- Once a turn it lifts a toy's arm, holds it briefly, drops it, and tells a switch that it is home.
- Datum: the shaft. It turns at 240°/s; seen with the toy's front to the left, it runs down the front and back along the bottom.
- Arm: pivot 27.25 ahead and 8.5 below. Its tail is a round of 4.8 radius, 12.4 from the pivot toward the shaft, 16° above level at rest. Press it down by 50°.
- Switch lever: hinged 9.9 ahead and 18.9 below, 16 long, pointing rearward. Free, it slopes up by 12.5°; it switches at 5° and bottoms at 2°. Pressed means motor off. That may happen only as the arm drops.
- The motor then coasts 10 to 25°, and the lever must stay pressed.
- Mount: two 2 mm screws, 6.8 apart about the shaft, heads 4.8 across.
- Torque: 0.085 N m at most.
- 20,000 a year.

One rim can serve both neighbours, since the tail lies ahead of the shaft and the lever below it. The rim's radius follows from the arm: with the tail pressed down 50°, its centre is 22.9 mm from the shaft, and less its own 4.8 mm that gives 18.1 mm.

A full disc sector would be simple but would lift abruptly. Here a finger 5 mm wide and 17 mm long leads. Its straight flank lifts the arm through the first 19°, and its rounded end through the other 31°, slowing toward the top. The full radius follows 13 to 29° behind it and holds the arm up. Behind that a hook falls to 16.3 mm radius and ends at 45.5°, where the tail slips off. The same rounded end trips the lever 2° before that, and the rim keeps it pressed for 43° of turn, more than the expected coast.

It is laser-cut from 3 mm plywood, so the timing can be altered without a tool. A hub of 7.1 mm radius covers both screw heads. The corners are rounded so that they slide over tail and lever.

The model, in CadQuery:

```python
"""Cam. The finger points to -y. Its straight flank and then its rounded end lift the arms; the crest holds them there, and later holds the switch down."""

import math
import cadquery as cq

T = 3
CLEAR_D = 2.2
CAM_R = 18.1
CAM_HUB_R = 7.1
CAM_FINGER = 5
HOOK_TIP, HOOK_TIP_R, HOOK_IN_R = 45.5, 16.3, 12.5  # its angle behind the finger, and its radii
CREST, FINGER_R = (13, 29), 17
CAM_PITCH = 6.8


def polar(radius, angle):
    return cq.Vector(radius * math.cos(math.radians(angle)), radius * math.sin(math.radians(angle)))


def pair(middle, pitch):
    return middle - pitch / 2, middle + pitch / 2


def round_corners(body, radius, *places):
    upright = body.edges("|Z")
    corners = [upright.edges(cq.selectors.NearestToPointSelector((p.x, p.y, T / 2))).val() for p in places]
    return body.newObject(corners).fillet(radius)


half = CAM_FINGER / 2
lead = cq.Vector(half, -math.sqrt(FINGER_R**2 - half**2))
throat = cq.Vector(-half, -math.sqrt(HOOK_IN_R**2 - half**2))
tip, tip_in = polar(HOOK_TIP_R, -90 - HOOK_TIP), polar(HOOK_IN_R, -90 - HOOK_TIP)
neck = -math.sqrt(CAM_HUB_R**2 - half**2)

crest_start, crest_mid, crest_end = [polar(CAM_R, -90 - angle) for angle in (CREST[0], sum(CREST) / 2, CREST[1])]
crest = cq.Edge.makeThreePointArc(crest_start, crest_mid, crest_end)
outline = cq.Wire.assembleEdges(
    [
        crest,
        cq.Edge.makeTangentArc(crest_end, crest.tangentAt(1), tip),
        cq.Edge.makeLine(tip, tip_in),
        cq.Edge.makeThreePointArc(tip_in, polar(HOOK_IN_R, -90 - HOOK_TIP / 2), throat),
        cq.Edge.makeLine(throat, cq.Vector(-half, 0)),
        cq.Edge.makeLine(cq.Vector(-half, 0), cq.Vector(half, 0)),
        cq.Edge.makeLine(cq.Vector(half, 0), lead),
        cq.Edge.makeTangentArc(crest_start, crest.tangentAt(0) * -1, lead),
    ]
)

cam = cq.Workplane("XY").add(outline).toPending().extrude(T)
cam = cam.union(cq.Workplane("XY").circle(CAM_HUB_R).extrude(T))
cam = round_corners(cam, 1.5, lead, cq.Vector(half, neck))
cam = round_corners(cam, 0.8, tip, tip_in, throat, cq.Vector(-half, neck))
cam = cam.cut(
    cq.Workplane("XY").pushPoints([(x, 0) for x in pair(0, CAM_PITCH)]).circle(CLEAR_D / 2).extrude(T)
)

result = cam
```
